- Covers a small quadcopter's boards and carries its tilting camera through crashes.
- Datum: craft's centre, 0.5 mm above the posts' tops; X forward.
- Posts, 2.4 mm across, at (0, ±18.0) and (−18.0, 0); 1.2 × 5 screws with 3.4 mm flanges need 4 mm in them.
- Camera pod: 19.6 mm wide, pivoting at x 11.4, z 1.8 on two 1.4 mm screws with 3.2 mm spring washers. It must stop at 10° and 45° up. Its ears reach y ±10.8, with front faces 2.6 mm behind the pivot; its back is 4 mm behind the pivot.
- Buzzer, 9 mm across and 5.5 mm high, to be held above an amplifier whose top is at z 0.5.
- Five camera wires, 0.9 mm thick, have slack to stow.
- Propeller discs, 40 mm across, at (±26.5, ±26.5), draw air from above.
- Boards need cooling air.
- 40,000 a year.

A thin PP shell gives way in a crash and springs back. I mould it with a 0.8 mm wall, 13 mm high at the crown.

Three bosses reach 0.5 mm below the rim and sit on the posts. Their floors are 1 mm thick, which leaves 4 mm of screw in the post. At the rear the skirt is scalloped to a 21.6 mm radius, outside the discs' 20 mm.

The cheeks stand 19.6 mm apart and are 1.1 mm thick at the pivots, with flat seats for the washers. Their rear faces meet the pod's ears at 10°. Two ribs under the roof meet its back at 45°.

Two fingers, each 0.1 mm tight, clip the buzzer 2.4 mm above the amplifier. Their 0.25 mm barbs strip off the core only if the fingers can bend outward, and a one-piece core has steel behind them. So the core between the fingers must be a separate pin, which travels with the canopy for the first 9 mm of ejection. By then the main core is clear of the fingers, 8.6 mm long at most, and the canopy is pushed off the pin. A prong beside the left rib holds the wires' loop.

The vents are cut in the direction of pull, so the tool's halves form them. Only the pivot seats and holes need side pins.

The part in FreeCAD (millimetres):

```python
"""Canopy."""

import math
import FreeCAD as App
import Part
from FreeCAD import Vector

SIDES = (1, -1)
HEADING = 45  # the angle from forward to the front left motor
DRAFT = 1
SHUT_OFF = 3  # the lean of edges along which a mould's halves meet
MOTOR_R = 75 / 2
MOTOR_XY = MOTOR_R * math.cos(math.radians(HEADING))
STACK_PITCH = 25.5  # whoop board pattern
POST_R = STACK_PITCH / math.sqrt(2)
TAPPER_HOLE = 1.5
BUZZER_D = 9
BUZZER_L = 5.5
BUZZER_EDGE = 0.4
CANOPY_WALL, CANOPY_H, SKIRT_DRAFT, SKIRT_R = 0.8, 14, 4, 21.6
CANOPY_PLAN = [(13, 11.4), (9.6, 11.4), (5.6, 20), (-5.8, 29.4), (-9, 29.4), (-25, 6), (-30.8, 2.8)]
PLAN_R, WING_TIP_R = 2.5, 0.8
CANOPY_ROWS = [  # x; crown z; shoulder y, z; foot of the flank y, z; wing z at WING_MID and at WING_END
    (-32, 5.0, 2.0, 3.8, 4.2, 1.4, 1.2, 1.0),
    (-26, 5.4, 2.9, 4.4, 5.2, 2.0, 1.4, 1.0),
    (-20, 7.6, 3.9, 6.3, 6.4, 3.0, 1.6, 0.8),
    (-14, 10.6, 5.3, 8.9, 8.4, 3.8, 2.0, 1.0),
    (-8, 12.6, 6.8, 10.4, 10.8, 4.4, 2.8, 1.0),
    (-2, 13.0, 8.3, 10.8, 12.6, 5.2, 3.8, 0.6),
    (4, 12.2, 9.9, 10.0, 13.0, 5.0, 2.6, -1.0),
    (10, 8.8, 10.4, 7.0, 12.2, 1.6, 0.0, -2.6),
    (16, 2.4, 10.4, 1.0, 12.0, -3.6, -4.4, -5.4),
]
ROOF = [(0.84, 0.5), (0.56, 0.36)]  # rib and groove, as shares of the roof's half width and rise
WING_MID, WING_END, FLANK_BULGE, WING_BLEND = 19, 30, 0.3, 2
WING_PANEL, PANEL_RISE = [(3.4, 17), (1.8, 20.4), (-3.6, 24.6), (-4.8, 15.4), (0, 14)], 0.3
BOSS_D, BOSS_BORE, BOSS_FOOT, BOSS_FLOOR = 5.4, 3.9, 0.5, 1
PIVOT_X, PIVOT_Z, PIVOT_PAD_D, CHEEK_Y, CHEEK_T = 11.4, 1.8, 3.4, 9.8, 1.1
PIVOT_HOLE = 1.6
STOP_RIB_X, STOP_RIB_Y, STOP_RIB_T, STOP_RIB_Z = (-3.4, 2.6), 8, 0.8, 4.4
PRONG, PRONG_AT = (1.2, 0.8), (-4, 5.7)
FINGER_X, FINGER_W, FINGER_T, FINGER_Z, FINGER_TIGHT, FINGER_BARB, FINGER_LEDGE = -9, 4.4, 0.8, 2.9, 0.1, 0.25, 0.6
POD_OPENING = [(16, CHEEK_Y + 0.1), (2, CHEEK_Y + 0.1), (-0.2, 7.4), (-2.8, 5.2), (-7.4, 2.6), (-5.8, 0.4)]
FLANK_VENTS = [  # a corner, a point of the arc to the next corner, and so on
    [(6.8, 11.8), (6.3, 11.2), (5.4, 10.8), (3.2, 12), (-0.4, 12.7), (3.4, 13.2)],
    [(0.6, 9.8), (-0.3, 9.1), (-1.4, 8.8), (-3, 10.1), (-5.4, 10.6), (-4.4, 11.3), (-3, 11.7), (-1.3, 11)],
    [(-4.6, 8), (-5.4, 7.5), (-6.6, 7.3), (-8, 8.5), (-10, 9.4), (-9.4, 9.9), (-8.6, 10.1), (-6.5, 9.2)],
    [(-9.8, 6.8), (-10.3, 6.4), (-11, 6.2), (-12, 7), (-13.4, 7.4), (-12.9, 7.9), (-12.2, 8.1), (-10.9, 7.6)],
    [(-22.6, 3.4), (-23.1, 2.5), (-24, 1.8), (-26, 1.6), (-28, 2), (-25.4, 3)],
]
ROOF_VENT = [(-9.6, 0.5), (-11.4, 2.6), (-14.8, 2.2), (-13.4, 0.5)]
VENT_R, POD_VENT_R = 0.25, 0.5
POD_BACK = -4
TILT_MIN = 10
TILT_MAX = 45
EAR_T = 1.4
UP = Vector(0, 0, 1)


def lean(height, angle=DRAFT):
    return height * math.tan(math.radians(angle))


def both_sides(half):
    """The whole of an outline that is symmetric about X."""
    return [*half, *((x, -y) for x, y in reversed(half))]


def other(points):
    """The same points on the other side, in reverse."""
    return [Vector(p.x, -p.y, p.z) for p in reversed(points)]


def inset_corners(points, inset, z):
    """The corners of an anticlockwise outline at one height, with its sides moved in."""
    corners = [Vector(x, y, z) for x, y in points]
    inward = [UP.cross(b - a).normalize() for a, b in zip(corners, corners[1:] + corners[:1])]
    return [p + (a + b) * (inset / (1 + a.dot(b))) for p, a, b in zip(corners, inward[-1:] + inward, inward)]


def drafted(points, height, angle):
    """A prism on an anticlockwise outline, with flat sides that lean in by the angle."""
    rims = []
    for z in (0, height):
        corners = inset_corners(points, lean(z, angle), z)
        rims.append(Part.makePolygon(corners + corners[:1]))
    return Part.makeLoft(rims, True, True)


def rounded(edges, radii):
    """A closed wire of edges that run head to tail, with a radius for the corner at each edge's end."""
    starts = [e.FirstParameter for e in edges]
    ends = [e.LastParameter for e in edges]
    blends = {}
    for k, radius in enumerate(radii):
        if not radius:
            continue
        after = (k + 1) % len(edges)
        edge, following = edges[k], edges[after]
        turn = edge.tangentAt(edge.LastParameter).cross(following.tangentAt(following.FirstParameter)).normalize()
        # find the arc's centre, which is a radius away from both edges
        far, near = edge.FirstParameter, edge.LastParameter
        for _ in range(50):
            u = (far + near) / 2
            centre = edge.valueAt(u) + turn.cross(edge.tangentAt(u)) * radius
            nearest = Part.Vertex(centre).distToShape(following)
            if nearest[0] > radius:
                far = u
            else:
                near = u
        ends[k] = u
        starts[after] = following.Curve.parameter(nearest[1][0][1])
        a, b = edge.valueAt(u), following.valueAt(starts[after])
        middle = centre + ((a + b) * 0.5 - centre).normalize() * radius
        blends[k] = Part.Arc(a, middle, b).toShape()
    outline = []
    for k, edge in enumerate(edges):
        outline.append(edge.Curve.toShape(starts[k], ends[k]))
        if k in blends:
            outline.append(blends[k])
    return Part.Wire(outline)


def rounded_prism(edges, radius):
    """Straight up from an outline with all its corners rounded."""
    return Part.Face(rounded(edges, [radius] * len(edges))).extrude(UP * CANOPY_H)


def polygon_edges(points, z=0):
    corners = [Vector(x, y, z) for x, y in points]
    return [Part.makeLine(a, b) for a, b in zip(corners, corners[1:] + corners[:1])]


def spline(points):
    curve = Part.BSplineCurve()
    curve.interpolate(points)
    return curve.toShape()


def canopy_section(index, inset):
    """Roof, flanks and wings at one row, so far in from the skin."""
    x, crown, ys, zs, yf, zf, z_mid, z_end = CANOPY_ROWS[index]
    before, after = CANOPY_ROWS[max(index - 1, 0)], CANOPY_ROWS[min(index + 1, len(CANOPY_ROWS) - 1)]
    drop = inset * math.hypot(1, (after[1] - before[1]) / (after[0] - before[0]))
    shoulder, foot = Vector(x, ys - 0.7 * inset, zs - drop), Vector(x, yf - 0.7 * inset, zf - drop)
    roof = [Vector(x, shoulder.y * wide, shoulder.z + (crown - zs) * high) for wide, high in ROOF]
    along = (foot - shoulder).normalize()
    flank = (shoulder + foot) * 0.5 + Vector(0, -along.z, along.y) * FLANK_BULGE
    mid, end, low = Vector(x, WING_MID, z_mid - drop), Vector(x, WING_END, z_end - drop), Vector(x, WING_END, -CANOPY_H)
    left = [[roof[1], roof[0], shoulder], [shoulder, flank, foot], [foot, mid, end], [end, low]]
    curves = [[*other(roof[1:]), Vector(x, 0, crown - drop), roof[1]], *left, [low, *other([low])], *map(other, reversed(left))]
    edges = [spline(c) if len(c) > 2 else Part.makeLine(*c) for c in curves]
    blend = WING_BLEND + inset
    return rounded(edges, [0, 0, blend, 0, 0, 0, 0, blend, 0, 0])


def canopy_plan(z, inset):
    """The skirt's outline at one height, scalloped for the rear propellers."""
    inward = inset + lean(z, SKIRT_DRAFT)
    corners = inset_corners(both_sides(CANOPY_PLAN), inward, z)
    motor, scallop_r = Vector(-MOTOR_XY, MOTOR_XY, z), SKIRT_R + inward

    def scallop_end(a, b):
        """Where the line from a to b enters the scallop."""
        along = (b - a).normalize()
        closest = a + along * (motor - a).dot(along)
        return closest - along * math.sqrt(scallop_r ** 2 - (closest - motor).Length ** 2)

    tip, root = scallop_end(corners[2], corners[3]), scallop_end(corners[6], corners[5])
    middle = motor + ((tip + root) * 0.5 - motor).normalize() * scallop_r
    left = [corners[0:2], corners[1:3], [corners[2], tip], [tip, middle, root], [root, corners[6]]]
    lines = [*left, [corners[6], *other([corners[6]])], *map(other, reversed(left)), [*other([corners[0]]), corners[0]]]
    edges = [Part.Arc(*p).toShape() if len(p) > 2 else Part.makeLine(*p) for p in lines]
    outer_r, inner_r = PLAN_R - inward, PLAN_R + inward
    radii = [inner_r, outer_r, WING_TIP_R, outer_r, outer_r]
    return rounded(edges, [*radii, *reversed(radii), 0, 0])


def canopy_skin(inset):
    """All that is under the roof and the wings, with no skirt."""
    return Part.makeLoft([canopy_section(k, inset) for k in range(len(CANOPY_ROWS))], True, False, False, 8)


def canopy_form(inset):
    """The closed canopy, or the room inside it."""
    skirt = Part.makeLoft([canopy_plan(z, inset) for z in (0, CANOPY_H)], True, True)
    return skirt.common(canopy_skin(inset))


def boss_places():
    """Over the left, rear and right posts."""
    return [Vector(0, POST_R, 0), Vector(-POST_R, 0, 0), Vector(0, -POST_R, 0)]


def behind_pod_plane(tilt, x):
    """All that is behind a plane across the pod, so far ahead of its pivot, as it lies in the canopy at that tilt."""
    size = 100
    space = Part.makeBox(size, size, size, Vector(x - size, -size / 2, -size / 2))
    space.Placement = App.Placement(Vector(PIVOT_X, 0, PIVOT_Z), App.Rotation(Vector(0, 1, 0), -tilt)) * space.Placement
    return space


def flared_block(x, y, length, width, angle):
    """A block centred on x and y that hangs from the roof, with flat sides that lean out by the angle."""
    spread = lean(CANOPY_H, angle)
    across, along = width / 2, length / 2
    block = Part.makeWedge(-along, 0, -across, -across - spread, -along - spread,
                           along, CANOPY_H, across, across + spread, along + spread)
    return block.rotated(Vector(0, 0, 0), Vector(1, 0, 0), 90).translated(Vector(x, y, STOP_RIB_Z))


def stop_ribs():
    """At the canopy's full height."""
    return [flared_block(sum(STOP_RIB_X) / 2, side * STOP_RIB_Y, STOP_RIB_X[1] - STOP_RIB_X[0], STOP_RIB_T, SHUT_OFF)
            for side in SIDES]


def buzzer_fingers():
    """Each with a lead-in, a barb under the buzzer's edge and a ledge over it."""
    bore, ledge_z, tip_z = BUZZER_D / 2 - FINGER_TIGHT, FINGER_Z + BUZZER_L, FINGER_Z - FINGER_T
    back = bore + FINGER_T
    profile = [(bore, tip_z), (back, tip_z), (back + lean(CANOPY_H), CANOPY_H), (bore - FINGER_LEDGE - lean(BUZZER_L), CANOPY_H), (bore - FINGER_LEDGE, ledge_z),
               (bore - lean(BUZZER_L, DRAFT / 2), ledge_z), (bore, FINGER_Z + BUZZER_EDGE), (bore - FINGER_BARB, FINGER_Z), (bore, tip_z)]
    ring = Part.Face(Part.makePolygon([Vector(x, 0, z) for x, z in profile])).revolve(Vector(0, 0, 0), UP, 360)
    foot, top = FINGER_W / 2, FINGER_W / 2 + lean(CANOPY_H)
    sides = [(-foot, 0), (foot, 0), (top, CANOPY_H), (-top, CANOPY_H), (-foot, 0)]
    width = Part.Face(Part.makePolygon([Vector(x, -BUZZER_D, z) for x, z in sides])).extrude(Vector(0, 2 * BUZZER_D, 0))
    return ring.common(width)


def canopy_room(ribs):
    """The hollow, less the solid cheeks and what hangs from the roof."""
    room = canopy_form(CANOPY_WALL).common(behind_pod_plane(TILT_MIN, POD_BACK + EAR_T))
    prong = flared_block(*PRONG_AT, *PRONG, DRAFT / 2)
    fingers = buzzer_fingers().translated(Vector(FINGER_X, 0, 0))
    return room.cut([*ribs, prong, *fingers.Solids])


def pivot_seat(length):
    """The flat round a pivot hole, run out to the rim; from the cheek's inside outward."""
    r = PIVOT_PAD_D / 2
    seats = []
    for side in SIDES:
        y = side * CHEEK_Y
        a, b = Vector(PIVOT_X + r, y, PIVOT_Z), Vector(PIVOT_X - r, y, PIVOT_Z)
        lines = Part.makePolygon([a, Vector(a.x, y, 0), Vector(b.x, y, 0), b])
        arc = Part.Arc(b, Vector(PIVOT_X, y, PIVOT_Z + r), a).toShape()
        seats.append(Part.Face(Part.Wire([*lines.Edges, arc])).extrude(Vector(0, side * length, 0)))
    return seats


def canopy_outside(ribs, core):
    """The closed canopy with its wing panels, its vents, the pod's opening and the pivot seats."""
    form = canopy_form(0)
    panel = rounded_prism(polygon_edges(WING_PANEL, 2 * PANEL_RISE), POD_VENT_R)
    raised = form.translated(Vector(0, 0, PANEL_RISE))
    panels = [p.common(raised) for p in (panel, panel.mirror(Vector(0, 0, 0), Vector(0, 1, 0)))]
    canopy = form.fuse(panels)
    canopy = canopy.cut(drafted(both_sides(POD_OPENING), CANOPY_H, -DRAFT))
    vents = [rounded_prism(polygon_edges(both_sides(ROOF_VENT)), VENT_R)]
    for vent in FLANK_VENTS:
        points = [Vector(x, y, 0) for x, y in [*vent, vent[0]]]
        arcs = [Part.Arc(*points[k:k + 3]).toShape() for k in range(0, len(vent), 2)]
        opening = rounded_prism(arcs, VENT_R)
        vents += [opening, opening.mirror(Vector(0, 0, 0), Vector(0, 1, 0))]
    canopy = canopy.cut(vents)
    behind = behind_pod_plane(TILT_MAX, POD_BACK)
    canopy = canopy.fuse([rib.common(behind).common(core) for rib in ribs])
    return canopy.cut(pivot_seat(WING_MID)).fuse(pivot_seat(CHEEK_T))


def make_canopy():
    core = canopy_skin(CANOPY_WALL / 2)  # ends what hangs from the roof within its wall
    ribs = stop_ribs()
    canopy = canopy_outside(ribs, core).cut(canopy_room(ribs))
    bosses, holes = [], []
    for place in boss_places():
        foot = place - Vector(0, 0, BOSS_FOOT)
        floor = foot + Vector(0, 0, BOSS_FLOOR)
        bosses.append(Part.makeCone(BOSS_D / 2, BOSS_D / 2 + lean(CANOPY_H), CANOPY_H, foot).common(core))
        holes.append(Part.makeCone(BOSS_BORE / 2, BOSS_BORE / 2 + lean(CANOPY_H), CANOPY_H, floor))
        holes.append(Part.makeCylinder(TAPPER_HOLE / 2, BOSS_FLOOR, foot))
    holes.append(Part.makeCylinder(PIVOT_HOLE / 2, 2 * WING_MID, Vector(PIVOT_X, -WING_MID, PIVOT_Z), Vector(0, 1, 0)))
    return canopy.fuse(bosses).cut(holes).removeSplitter()


result = make_canopy()
Part.show(result)
```
